- Covers the relief valve on top of a transformer's oil gauge, holds its spring, guides its disc and turns escaping oil downward.
- Datum: the shoulder of the gauge's head on which it rests. The head is 48 mm across, from the shoulder to 27 mm below.
- Above the shoulder the head has an M34 × 1.5 outside thread, from 2 to 8 mm. The valve's seat is at 9 mm.
- Valve disc: 27 mm across, with a 4 mm stem that reaches up to 34 mm when shut. Its hub, 7.5 mm across, has its top at 13 mm and must be stopped after 4 mm of lift.
- Spring: 10.2 mm outside, 9 mm inside. Its upper end belongs at 24.5 mm, and it pushes with up to 6.3 N.
- The oil's way out needs about 250 mm² throughout.
- Rain and sun, -25 to 40 °C; oil up to 102 °C.
- 1,000 a year.

Thread, spring seat, stem guide and spout in one piece call for a moulding. Glass-filled polyamide bears the hot oil, and the spring's 6.3 N are a small load.

- **Spout down the side of the head.** It is 24 mm wide, reaches 42 mm from the axis and ends 23 mm below the shoulder. It has only three walls, and the head itself closes the fourth side. About 260 mm² stay free beside the head, and 16.7 × 15 = 250 mm² where the oil leaves the valve's chamber.
- **Guide hanging from the roof.** Its 4.3 mm hole is 9 mm long and keeps the 4 mm stem upright. Its lower end lies 17 mm above the shoulder, where it stops the hub after 4 mm.
- **Recess in the roof, 11 mm across and 1.5 mm deep.** It centres the spring and sets its upper end at 24.5 mm.
- **Walls of 3 mm, and 3.8 mm round the room above the thread.** Most have 1° of draft. The hollow that clears the head has 3°, and leaves 1.5 mm beside it at the spout's mouth.
- **Room above the thread, 32 mm across, and 31.5 mm at the roof.** The crests of the hood's thread leave only 32.4 mm, so from a room as wide as the thread's 34 mm the threaded core couldn't be unscrewed. The room clears the lifted valve disc by 2.4 mm all round. That ring has 220 mm², of which 180 mm² lie outside the spout's opening. Below the lifted disc, the opening itself adds 5 × 16.8 = 84 mm², so the oil has about 264 mm² past the disc.

The model, in FreeCAD:

```python
"""Relief hood. Seats the spring and guides the disc; its spout turns vented oil downward.

z = 0 lies 15 mm below the shoulder on which it rests (HOOD_Z).
"""

import math
import FreeCAD as App
import Part
from FreeCAD import Vector

DRAFT = 1  # mouldings, degrees
HEAD_D = 48
HOOD_Z = 15
HOOD_D = 40
HOOD_TOP = 41
HOOD_T = 3
HOOD_THREAD = 34
HOOD_THREAD_TOP = 25
HOOD_ROOM_D = 32  # above the thread, whose crests leave 32.4 for the core to unscrew
SPOUT_Z, SPOUT_CLEAR_R, SPOUT_DRAFT = -8, HEAD_D / 2 + 1.5, 3
SPOUT_REACH = 42
SPOUT_W = 24
VALVE_HUB_D, VALVE_PIN_D = 7.5, 4
GUIDE_Z, GUIDE_ROOT_D, GUIDE_ROOT_R = 32, 7.8, 0.5
SPRING_SEAT_D, SPRING_TOP = 11, 39.5  # its recess in the hood's roof


def disc(d, z0, z1):
    """A cylinder on the z axis."""
    return Part.makeCylinder(d / 2, z1 - z0, Vector(0, 0, z0))


def cone(r0, r1, z0, z1):
    """A cone on the z axis, from radius r0 at z0 to r1 at z1."""
    return Part.makeCone(r0, r1, z1 - z0, Vector(0, 0, z0))


def rims(piece, d, *heights):
    """The round edges of that diameter at those heights."""
    return [e for e in piece.Edges if isinstance(e.Curve, Part.Circle) and abs(e.Curve.Radius - d / 2) < 1e-3 and any(abs(e.Curve.Center.z - z) < 1e-3 for z in heights)]


def lean(height):
    """What the draft takes off a moulded wall of that height."""
    return height * math.tan(math.radians(DRAFT))


r, room, roof = HOOD_D / 2, HOOD_ROOM_D / 2, HOOD_TOP - HOOD_T


def spout_plan(inset, z):
    """The spout's rounded outline at height z; its corner centres stay put as it shrinks."""
    corner = HOOD_T + 2
    x0, x1, y = corner, SPOUT_REACH - corner, SPOUT_W / 2 - corner
    c = corner - inset
    up = Vector(0, 0, 1)
    return Part.Wire([
        Part.makeLine(Vector(x0, -y - c, z), Vector(x1, -y - c, z)),
        Part.makeCircle(c, Vector(x1, -y, z), up, 270, 360),
        Part.makeLine(Vector(x1 + c, -y, z), Vector(x1 + c, y, z)),
        Part.makeCircle(c, Vector(x1, y, z), up, 0, 90),
        Part.makeLine(Vector(x1, y + c, z), Vector(x0, y + c, z)),
        Part.makeCircle(c, Vector(x0, y, z), up, 90, 180),
        Part.makeLine(Vector(x0 - c, y, z), Vector(x0 - c, -y, z)),
        Part.makeCircle(c, Vector(x0, -y, z), up, 180, 270),
    ])


def spout(inset, top):
    """The drafted spout, from its mouth up to top."""
    return Part.makeLoft([spout_plan(inset, SPOUT_Z), spout_plan(inset + lean(top - SPOUT_Z), top)], True, True)


piece = spout(0, HOOD_TOP)
clear_top_r = SPOUT_CLEAR_R - (HOOD_Z - SPOUT_Z) * math.tan(math.radians(SPOUT_DRAFT))
piece = piece.cut(cone(SPOUT_CLEAR_R, clear_top_r, SPOUT_Z, HOOD_Z))

top_r = r - lean(HOOD_TOP - HOOD_Z)
hood = cone(r, top_r, HOOD_Z, HOOD_TOP)
hood = hood.makeFillet(2, rims(hood, 2 * top_r, HOOD_TOP))
piece = piece.fuse(hood).removeSplitter()

roof_r = room - lean(roof - HOOD_THREAD_TOP)
cavity = cone(room, roof_r, HOOD_THREAD_TOP, roof)
cavity = cavity.makeFillet(1, rims(cavity, 2 * roof_r, roof))
cavity = cavity.fuse(disc(HOOD_THREAD, HOOD_Z, HOOD_THREAD_TOP)).removeSplitter()
piece = piece.cut(cavity)
piece = piece.cut(spout(HOOD_T, roof)).removeSplitter()
piece = piece.cut(disc(SPRING_SEAT_D, roof, SPRING_TOP))

guide = cone(VALVE_HUB_D / 2, GUIDE_ROOT_D / 2, GUIDE_Z, SPRING_TOP)
piece = piece.fuse(guide).removeSplitter()
piece = piece.makeFillet(GUIDE_ROOT_R, rims(piece, GUIDE_ROOT_D, SPRING_TOP))
piece = piece.cut(disc(VALVE_PIN_D + 0.3, GUIDE_Z, HOOD_TOP))

result = piece.removeSplitter()
Part.show(result)
```
